We need a durable M5 thread in the underside of a granite disc, at two places on each machine, so 80 a year. The two screws hold a cable clamp, which is taken off whenever a cable is changed.

Datum is the stone's underside. The stone has a blind cored hole there, 10.5 mm across and 12.3 mm deep, with smooth walls. The M5 screw is stainless steel and reaches 6.4 mm above the datum. The part must not stand proud of the stone, because the clamp has to lie flat on it.

Allow for 500 N of tension from tightening the screw, and 25 N sideways when someone tugs on the cables. The room is dry and clean.

Stone can't be tapped to last, so this is a threaded steel bush bonded in with epoxy. At 10 mm across it leaves a 0.25 mm glue gap all round. At 12 mm long it sits against the hole's end and 0.3 mm below the surface, so the clamp bears on stone.

Glue on a smooth cylinder relies on adhesion alone. Two grooves, each 2 mm wide and 0.6 deep, let the epoxy form rings that must shear before the bush can come out of the epoxy. Over two rings of π × 10 × 2 mm, 500 N is 4 MPa. The stone's wall is smooth, so there the epoxy does rely on adhesion: over π × 10.5 × 12 mm, 500 N is 1.3 MPa. The hole must be roughened and cleaned of dust and grease before gluing. At the grooves 1.9 mm of wall is left around the M5.

The screw engages about 6 mm of thread, more than its diameter. Stainless 303 cuts freely, and its thread stands repeated use better than aluminium would. The screw is stainless too, and the two can seize, so its thread gets anti-seize paste each time. It is tightened to 0.35 N m at most: with paste, 0.35 N m / (0.15 × 5 mm) is about 470 N. The several kilonewtons that an M5 screw usually gets could pull the bush out.

The part is turned, grooved and parted from bar, with the thread right through. While the bush is glued in, a greased screw fills the thread to its inner end, or epoxy would rise into it from the blind hole.

The part in build123d (millimetres):

```python
"""Insert. z = 0 is its lower end, 0.3 above the stone's underside; z runs up into the stone."""

from build123d import *

EDGE = 0.3
INSERT_D = 10
INSERT_L = 12
INSERT_GROOVES, INSERT_GROOVE_W, INSERT_GROOVE_DEPTH = (3, 7), 2, 0.6  # keys for the epoxy
UP = (Align.CENTER, Align.CENTER, Align.MIN)

with BuildPart() as insert:
    Cylinder(INSERT_D / 2, INSERT_L, align=UP)
    chamfer(insert.edges().filter_by(GeomType.CIRCLE), EDGE)
    with BuildSketch(Plane.XZ):
        with Locations([(INSERT_D / 2, z) for z in INSERT_GROOVES]):
            Rectangle(2 * INSERT_GROOVE_DEPTH, INSERT_GROOVE_W, align=(Align.CENTER, Align.MIN))
    revolve(axis=Axis.Z, mode=Mode.SUBTRACT)
    Hole(5 / 2)  # M5

result = insert.part
```
